- A flat link in a gear puller. Two of them, one on each side, tie each jaw to the tool's central body.
- Datum: the upper bolt. The lower bolt is 100 mm away, and both have 12.8 mm shoulders on which the link must swing freely.
- One face runs against flat parts 15 mm thick; 17 mm hexagon heads or nuts sit on the other.
- The body's round boss, 21 mm in radius, has its axis 43 mm from the upper bolt. The end beyond that bolt must stay within 20 mm of it on all swings.
- No thicker than 8 mm.
- Worst load on one link: 22 kN of tension with 80 N m of twist about its length.
- Stored damp, used oily.
- 18,000 a year, to be as cheap as possible.

A flat link in this number is a press part: C45 strip, pierced and blanked in one die, then hardened, tumbled, zinc plated and baked. It is symmetrical, so the same piece fits either side and either way up.

The strip is 6 mm thick and 30 wide. The holes are 13 mm, which gives 0.2 mm of play on the bolts. Beside a hole 17 x 6 mm remains, so 22 kN gives 216 MPa. Between the holes the twist gives 80,000 / (0.29 x 30 x 6²) = about 255 MPa of shear. Hardened to a yield of about 1,000 MPa, the strap carries both.

The holes are over twice the thickness across, and 8.5 mm of metal stands beside them, so they pierce cleanly. The ends are shallow arcs of 19 mm radius with 3 mm corners. They reach 15.5 mm past the hole's centre, and no corner sweeps more than about 17, which clears the boss.

CAD program (CadQuery, mm):

```python
"""Strap. The origin is midway between the holes, on one face; the upper bolt's hole is at y = +50."""

import cadquery as cq

PIVOT_HOLE = 13
STRAP_PITCH, STRAP_W, STRAP_T = 100, 30, 6
STRAP_END, STRAP_END_R, STRAP_CORNER = 15.5, 19, 3

strap = (
    cq.Workplane("XY")
    .slot2D(STRAP_PITCH + 2 * STRAP_END, 2 * STRAP_END_R, 90)
    .extrude(STRAP_T)
    .intersect(cq.Workplane("XY").rect(STRAP_W, 2 * STRAP_PITCH).extrude(STRAP_T))
    .edges("|Z")
    .fillet(STRAP_CORNER)
    .faces(">Z")
    .workplane(origin=(0, 0, 0))
    .pushPoints([(0, -STRAP_PITCH / 2), (0, STRAP_PITCH / 2)])
    .hole(PIVOT_HOLE)
)

result = strap
```
